The roof of a serving robot's glass cabin ties its posts together and carries the door drives and head electronics. From its centre, seen from the robot's front, x is right and y rearward, in mm.

M6 screws enter the posts at (±217, ±197.5) and (±217, ±235), and M4 the mullion at (0, 228). Door bushes of 10 mm outside diameter sit at (±176, -228), M4 stops at (±20, -217), through-bolted M6 stops at (±158.6, -209.8). On top, reached only from above: motor mounts, M4 at (±157, -150.5) and (±195, -150.5); a board, M3 at (-150 and -30, 53 and 127); a camera, M3 at (±7, -152.8). Head standoffs take M4 from below at (±75, -58 and 185). Cables of 7 mm, plugs fitted, leave posts at (±216.5, 216), and a split rubber grip for a 16 mm hole holds each in the roof.

The head covers it, 454 x 488 inside. Each post brings 12 N m, a bush up to 930 N. Make 1,000 a year.

Posts, bushes and motors must agree in position, so one flat plate holds them all. It is laser-cut 5052-H32, 450 x 484 mm, which leaves 2 mm inside the head, and is powder coated.

The units on top are reached only from above, so their screws need threads in the plate itself. At 4 mm thick it gives M4 more than five turns and M3 eight, without nuts or inserts.

That thickness also carries the posts. If only an 80 mm strip takes a post's 12 N m, less the cable opening in its edge, the stress is about 70 MPa, against a yield of about 190. A door's 930 N press on 10 x 4 mm of bush seat with 23 MPa.

For the cables there are 16 mm keyholes with 12 mm mouths to the edge, so a lead goes in sideways with its plug on. Bush seats are reamed and threads tapped in a jig, because a laser edge is too rough for a press fit.

The model, in CadQuery:

```python
"""Roof plate."""

import math
import cadquery as cq

SIDES = (-1, 1)
CLEAR = {3: 3.4, 4: 4.5, 5: 5.5, 6: 6.6, 8: 9}  # clearance holes for metric screws


def four(x, y):
    return [(sx * x, sy * y) for sx in SIDES for sy in SIDES]


def about(centre, points):
    return [(centre[0] + x, centre[1] + y) for x, y in points]


DOOR_BUSH = (8, 10, 5.5, 15)
EYE_BRACKET_SCREWS = [(-7, 20), (7, 20)]
CABIN_W = 460
CABIN_EDGE = 10
CABIN_D = 494
ROOF_Z = 1107
ROOF_T = 4
INSET = 5
ROOF_TOP = ROOF_Z + ROOF_T
POST_PORTS = [(13, 12), (13, 49.5)]
POST_DUCT = (13.5, 31)
POST_SCREWS = [p for u, v in POST_PORTS for p in four(CABIN_W / 2 - u, CABIN_D / 2 - v)]
DUCT_X, DUCT_Y = CABIN_W / 2 - POST_DUCT[0], CABIN_D / 2 - POST_DUCT[1]
DUCTS, DUCT_HOLE, DUCT_MOUTH = [(s * DUCT_X, DUCT_Y) for s in SIDES], 16, 12  # keyholes in the plates' edges: a lead is laid in with its plugs on
GLAZING_Y = 228
HEAD_WELLS = [(s * 75, y) for s in SIDES for y in (-58, 185)]
PIVOT_X = 176
DOOR_SWING = math.radians(100)
RAIL_W = 14
MODULE = 1
PINION_TEETH = 18
GEAR_TEETH = 27
DOOR_STOP_D = 8
SHUT_STOP_X = 20
OPEN_STOP_D = 14
OPEN_STOP_AT = 21
OPEN_STOP_OUT = (RAIL_W + OPEN_STOP_D) / 2
OPEN_STOP = (
    PIVOT_X + OPEN_STOP_AT * math.cos(DOOR_SWING) - OPEN_STOP_OUT * math.sin(DOOR_SWING),
    -GLAZING_Y + OPEN_STOP_AT * math.sin(DOOR_SWING) + OPEN_STOP_OUT * math.cos(DOOR_SWING),
)
DOOR_STOPS = [(s * SHUT_STOP_X, (RAIL_W + DOOR_STOP_D) / 2 - GLAZING_Y) for s in SIDES]
OPEN_STOPS = [(s * OPEN_STOP[0], OPEN_STOP[1]) for s in SIDES]
GEAR_CENTRES = MODULE * (PINION_TEETH + GEAR_TEETH) / 2
MOTOR_Y = GEAR_CENTRES - GLAZING_Y
MOUNT_SCREWS = [(-19, 55), (19, 55)]
HEAD_CAMERA = (90, 18, 32)
HEAD_LENS, HEAD_CAMERA_PITCH = (0, -238, 1160), math.radians(-30)  # it looks down through its slot, and sees the floor from 0.85 m ahead
HEAD_AT = (-90, 90)
HEAD_SCREWS = four(60, 37)

HEAD_CAMERA_BACK = (
    HEAD_LENS[0],
    HEAD_LENS[1] + HEAD_CAMERA[2] * math.cos(HEAD_CAMERA_PITCH),
    HEAD_LENS[2] - HEAD_CAMERA[2] * math.sin(HEAD_CAMERA_PITCH),
)
HEAD_CAMERA_RISE = (HEAD_CAMERA_BACK[2] - ROOF_TOP) / math.cos(HEAD_CAMERA_PITCH)
HEAD_CAMERA_FOOT = (HEAD_CAMERA_BACK[0], HEAD_CAMERA_BACK[1] - HEAD_CAMERA_RISE * math.sin(HEAD_CAMERA_PITCH))


def cabin_plate(thickness):
    """What floor and roof share: post screws, door bushes and stops, and keyholes at the rear posts' ducts."""
    return (
        cq.Workplane("XY")
        .box(CABIN_W - 2 * INSET, CABIN_D - 2 * INSET, thickness, centered=(True, True, False))
        .edges("|Z")
        .fillet(CABIN_EDGE - INSET)
        .faces(">Z")
        .workplane(origin=(0, 0, thickness))
        .pushPoints(DUCTS)
        .hole(DUCT_HOLE)
        .pushPoints([(s * (CABIN_W / 2 - INSET), DUCT_Y) for s in SIDES])
        .rect(DUCT_HOLE, DUCT_MOUTH)
        .cutBlind(-thickness)
        .pushPoints(POST_SCREWS + OPEN_STOPS)
        .hole(CLEAR[6])
        .pushPoints([(s * PIVOT_X, -GLAZING_Y) for s in SIDES])
        .hole(DOOR_BUSH[1])
        .pushPoints([(0, GLAZING_Y)])
        .hole(CLEAR[4])
        .pushPoints(DOOR_STOPS)
        .hole(4)
    )


result = (
    cabin_plate(ROOF_T)
    .faces(">Z")
    .workplane(origin=(0, 0, ROOF_T))
    .pushPoints([p for s in SIDES for p in about((s * PIVOT_X, MOTOR_Y), MOUNT_SCREWS)])
    .hole(4)
    .pushPoints(about(HEAD_AT, HEAD_SCREWS) + about(HEAD_CAMERA_FOOT, EYE_BRACKET_SCREWS))
    .hole(3)
    .pushPoints(HEAD_WELLS)
    .hole(CLEAR[4])
)
```
